Two identical pins hold a 2 mm thick latch lever beside a 2 mm steel web, one as its pivot and one as guide and stop in a curved slot. The lever must stay free to turn after the pin is fixed, with about 0.25 mm on each side. The web's holes are 4.2 mm, the lever's pivot hole 5.2 mm and its slot 5.4 mm wide. A hard pull on the product loads the pivot with 232 N across its axis. The pins go in from the lever's side through openings that pass 10 mm at most, and are fixed on the web's far side, indoors in a dry cabinet, 8,000 a year.

A plain rivet would clamp the lever as it is set. This one has a shoulder, 5 across and 2.5 long, that seats on the web and keeps the head 2.5 away from it, so the 2 mm lever turns freely as long as the setting force doesn't squash the shoulder. With a yield point of about 300 MPa, its 19.6 mm2 bear 19.6 x 300 = 5.9 kN. Pressing the 6 mm tail flat in one stroke would take about 28.3 x 500 = 14 kN and swell the shoulder in the lever's hole, which has only 0.2 to spare. The tail is therefore formed by orbital riveting, with the force kept below 5 kN. The leaning tool reaches it through a 10 mm opening in the product's side wall, 49 away, where a lean of 3 degrees carries it 49 x 0.052 = 2.6 off centre. So it must be necked to 4 there, which takes 2.6 + 2 = 4.6 of the opening's 5, and a trial must show that so slim a neck lasts.

Cold heading suits 8,000 small round parts. The 9 mm head is 1.8 times the shoulder's diameter, an easy upset in soft C10C, and it passes the 10 mm openings. The same softness lets the tail be set to 6 across and 1.2 high. Zinc protects it.

The 4 mm shank fills the web's hole with 0.2 to spare before setting. At 232 N its shear is 232 / 12.6 = 18 MPa, and the lever's middle, 1.25 from the web, adds 232 x 1.25 / 6.3 = 46 MPa of bending. The head is 1.5 thick and overlaps the slot's edges by 1.8 on each side.

The part in CadQuery (millimetres):

```python
"""Guide rivet. Shouldered guide rivet as set; the shoulder seats at z = 0"""

import cadquery as cq

SHEET = 2
LEVER_PLAY = 0.25
RIVET_HEAD, RIVET_SHOULDER, RIVET_TAIL = (9, 1.5), (5, SHEET + 2 * LEVER_PLAY), (6, 1.2)  # across, long
RIVET_D = 4

rivet = (
    cq.Workplane("XY", origin=(0, 0, -RIVET_SHOULDER[1] - RIVET_HEAD[1]))
    .circle(RIVET_HEAD[0] / 2)
    .extrude(RIVET_HEAD[1])
    .faces(">Z")
    .workplane()
    .circle(RIVET_SHOULDER[0] / 2)
    .extrude(RIVET_SHOULDER[1])
    .faces(">Z")
    .workplane()
    .circle(RIVET_D / 2)
    .extrude(SHEET)
    .faces(">Z")
    .workplane()
    .circle(RIVET_TAIL[0] / 2)
    .extrude(RIVET_TAIL[1])
)

result = rivet
```
